Wanted: the moving member of a pump's inlet valve. It lets water into a cylinder on the suction stroke and seals against 689 bar on the return, 1,500 times a minute.

The fixed seat is a flat steel face, 20.95 mm across. Inlet water arrives in a ring-shaped groove, 12 mm inside and 18 mm outside. In the middle is a 6.5 mm outlet hole, which must never be blocked. The member moves back from this face by 1.5 mm, until it meets a plastic sleeve, 12 mm inside and 17.5 mm outside. A 5 N spring, 21 mm outside and 18.2 mm inside, pushes it forward.

It is guided only by the cylinder's 22 mm bore. Peak flow is 0.22 L/s. Water must also reach the spring's space outside the sleeve. Fresh filtered water, up to 60 °C. 4,500 a year, changed on site by a fitter.

A flat ring covers the groove and leaves the middle open. Its 8 mm hole clears the outlet and still leaves a 2 mm land inside the groove. At 1.5 mm lift, the whole peak flow inward past the hole's edge would run at about 6 m/s.

Full pressure on the groove's area presses the ring down with 141 mm² × 68.9 MPa = 9.7 kN, about 65 MPa on the lands. That and the constant hammering call for a hard, rustless steel: 420 at 48 HRC, turned, hardened and ground flat. The ring is 4.5 mm thick, so the shear where it bridges the 3 mm groove is only about 23 MPa.

The rim is 21.7 mm, loose enough to slide in the bore. Four shallow notches in it let water through to the spring's space. They stop at a 20 mm circle, so a 1 mm land remains outside the groove. Both faces are alike, and either one seals, so a fitter can't put it in wrongly.

The model, in FreeCAD:

```python
"""Inlet valve. Either face seals."""

import FreeCAD as App
import Part
from FreeCAD import Vector

VALVE_D = 21.7
VALVE_T = 4.5
VALVE_HOLE = 8
VALVE_NOTCH = 6
NOTCH_PCD = 26

disc = Part.makeCylinder(VALVE_D / 2, VALVE_T)
hole = Part.makeCylinder(VALVE_HOLE / 2, VALVE_T + 2, Vector(0, 0, -1))
notch = Part.makeCylinder(VALVE_NOTCH / 2, VALVE_T + 2, Vector(NOTCH_PCD / 2, 0, -1))
notches = [notch.rotated(Vector(0, 0, 0), Vector(0, 0, 1), angle) for angle in (0, 90, 180, 270)]

result = disc.cut([hole] + notches).removeSplitter()
Part.show(result)
```
